Four electrical contacts on the belly of a hand vacuum carry current to and from its dock.
- Each passes through the plastic floor in a 3.1 mm hole, which is split along the housing's seam, so the contact can be in place before the halves close.
- Inside, a circuit board 1.6 mm thick lies with its underside 4.6 mm above the floor's outer face. Its hole is 2.1 mm, and the contact is soldered on top.
- The contacts are 9 mm apart. Ribs beside them stand 1.6 mm out of the floor, at least 3.8 mm from each axis. Live faces must stay behind these ribs, clear of a metal table top.
- A sprung leaf presses on the outer face with 0.5 N and slides a little at each docking.
- Up to 1 A. The face must not tarnish.
- Quantity: 120,000 a year.

This is a rivet's shape in a rivet's quantity, so it is headed from brass wire, where turning would waste most of the bar, and gold plated over nickel. Without the nickel, zinc and copper from the brass would creep through the gold and tarnish the face.

The 3 mm shank fills the split hole with 0.1 mm of play. At 4.6 mm it steps down to 2 mm, and the shoulder stops against the board's underside. This sets every head at the same height before soldering. The thin end stands 0.6 mm above the board for the solder.

Outside, a 5 mm head covers the hole and passes the leaf's push to the floor's edge and the board. It is 0.8 mm high, half the height of the ribs, so a flat table can't touch it. Its edge slopes in to a 2 mm flat, which leads the leaf on without a sharp corner. Neighbouring heads are 4 mm apart.

The model, in CadQuery:

```python
"""Dock stud."""

import cadquery as cq

VAC_Z = 24
CHARGE_Z = 28.6
STUD_D = 3
STUD_HEAD = 0.8
STUD_SEAT = CHARGE_Z - VAC_Z
DOCK_STUD = [(0, STUD_SEAT + 2.2), (1, STUD_SEAT + 2.2), (1, STUD_SEAT), (STUD_D / 2, STUD_SEAT), (STUD_D / 2, 0), (2.5, 0), (2.5, -0.4), (1, -STUD_HEAD), (0, -STUD_HEAD)]

result = (
    cq.Workplane("XZ")
    .polyline(DOCK_STUD)
    .close()
    .revolve(360, (0, 0, 0), (0, 1, 0))
)
```
